- The middle link of a robot's leg: it holds the lift drive and the knee drive with their axes parallel and 75 mm apart.
- Each drive is 40 × 20 mm and 40.5 mm between its two faces. Its axis is 10 mm from one end, and that end points away from the other drive.
- M2 threads, as distance from the lift axis and height: horn faces (20, ±7), (27, 0), (48, 0), (55, ±7); opposite faces (27.5, ±7.5), (47.5, ±7.5).
- Forks 50.3 mm wide inside turn round both ends, on 20 mm discs that start 21.5 mm from the drives' middle.
- Nothing may stand beyond 20 mm from the lift axis or 18 mm from the knee axis at the ends.
- A lead joins the two drives along the underside.
- Worst torque: 3.43 N m, knee drive stalled.
- Classroom handling; 3,600 needed yearly.

Both drives have threads on two opposite faces, so a channel that grips those faces holds them with no further pieces. It is laser-cut from 1.2 mm 5052 and folded twice. The underside stays open: the drives slide in there and the lead runs there.

The sides are 40.8 mm apart inside, 0.15 mm clear of each face. They are only 45 mm long and stop 15 mm from each axis, 5 mm clear of the turning discs. With 1.3 mm screw heads they reach 22.9 mm from the middle, so the forks pass outside them.

The cover is 95 × 38.4 mm with round ends. Its tips are 16.8 mm from the axes, inside both limits. It has two 20 × 7.5 slots.

On the horn side the holes are a close 2.2 mm. If that side took the whole stall torque, its worst screw would bear about 194 N, or 81 MPa on the sheet. The other side has 2.4 mm holes, so that both sets of screws fit. Tumbling and powder coat finish it.

The part in FreeCAD (millimetres):

```python
"""Thigh. A channel that carries the lift and knee servos back to back."""

import FreeCAD as App
import Part
from FreeCAD import Vector

FEMUR = 75
THIN = 1.2
FORK_GAP = 0.15  # on each side of a fork or channel, for the coat and the scatter of the folds; the screws draw it shut
CORNER = 1.5  # on sheet corners that a hand can touch
M2_CLEAR = 2.4
M2_CLOSE = 2.2  # 2.08 when coated: these screws clock their piece and bear a servo's torque in shear
SERVO_W = 20
SERVO_H = 40.5
FACE = SERVO_H / 2
HORN_SIDE = [(-20, 7), (-20, -7), (-27, 0)]  # M2 holes in the horn face
IDLER_SIDE = [(-27.5, 7.5), (-27.5, -7.5)]  # M2 holes in the idler face
THIGH_IN = FACE + FORK_GAP
THIGH_TOP, THIGH_L, SIDE_L = 13.5, 95, 45
THIGH_SLOT_L, THIGH_SLOT_W, THIGH_SLOT_PITCH = 20, 7.5, 55
NOTCH_R, NOTCH_AT = 5, 12
TIE_HOLE, TIE_Z = 5, -3
Y = Vector(0, 1, 0)
Z = Vector(0, 0, 1)


def slot(x, length, width):
    """A slot through the top sheet, centred at x, with its overall length along the thigh."""
    r = width / 2
    a = length / 2 - r
    p1, p2 = Vector(x - a, -r, THIGH_TOP), Vector(x + a, -r, THIGH_TOP)
    p3, p4 = Vector(x + a, r, THIGH_TOP), Vector(x - a, r, THIGH_TOP)
    outline = Part.Wire([
        Part.LineSegment(p1, p2).toShape(),
        Part.Arc(p2, Vector(x + length / 2, 0, THIGH_TOP), p3).toShape(),
        Part.LineSegment(p3, p4).toShape(),
        Part.Arc(p4, Vector(x - length / 2, 0, THIGH_TOP), p1).toShape(),
    ])
    return Part.Face(outline).extrude(Z * -THIN)


def fold(centre, start, toward, length, t, angle=90):
    """Makes a fold about centre. The sheet lies on the side start and curls toward the side toward."""
    along = start.cross(toward)
    half = along * (length / 2)
    inner, outer = centre + start * t, centre + start * (2 * t)
    section = Part.makePolygon([inner - half, inner + half, outer + half, outer - half, inner - half])
    return Part.Face(section).revolve(centre, along, angle)


def thigh_spots(spots):
    """The same case holes of both thigh servos, as x along the thigh and z."""
    return [(at, z) for x, z in spots for at in (-x, FEMUR + x)]


flat, crease = THIGH_IN - THIN, THIGH_TOP - 2 * THIN
thigh = slot(FEMUR / 2, THIGH_L, 2 * flat)
for end in (-1, 1):
    thigh = thigh.cut(slot(FEMUR / 2 + end * THIGH_SLOT_PITCH / 2, THIGH_SLOT_L, THIGH_SLOT_W))

pieces = []
for side, screws, hole in ((-1, HORN_SIDE, M2_CLOSE), (1, IDLER_SIDE, M2_CLEAR)):
    pieces.append(fold(Vector(FEMUR / 2, side * flat, crease), Z, Y * side, SIDE_L, THIN))
    low_y = min(side * THIGH_IN, side * (THIGH_IN + THIN))
    cheek = Part.makeBox(SIDE_L, THIN, crease + SERVO_W / 2,
                         Vector(FEMUR / 2 - SIDE_L / 2, low_y, -SERVO_W / 2))
    corners = [e for e in cheek.Edges if e.Length < 2 * THIN and e.CenterOfMass.z < 0]
    cheek = cheek.makeFillet(CORNER, corners)
    holes = [(x, z, NOTCH_R) for x, z in thigh_spots([(-NOTCH_AT, 0)])]
    holes.append((FEMUR / 2, TIE_Z, TIE_HOLE / 2))
    holes += [(x, z, hole / 2) for x, z in thigh_spots(screws)]
    for x, z, r in holes:
        cheek = cheek.cut(Part.makeCylinder(r, THIN, Vector(x, side * THIGH_IN, z), Y * side))
    pieces.append(cheek)

result = thigh.multiFuse(pieces).removeSplitter()
Part.show(result)
```
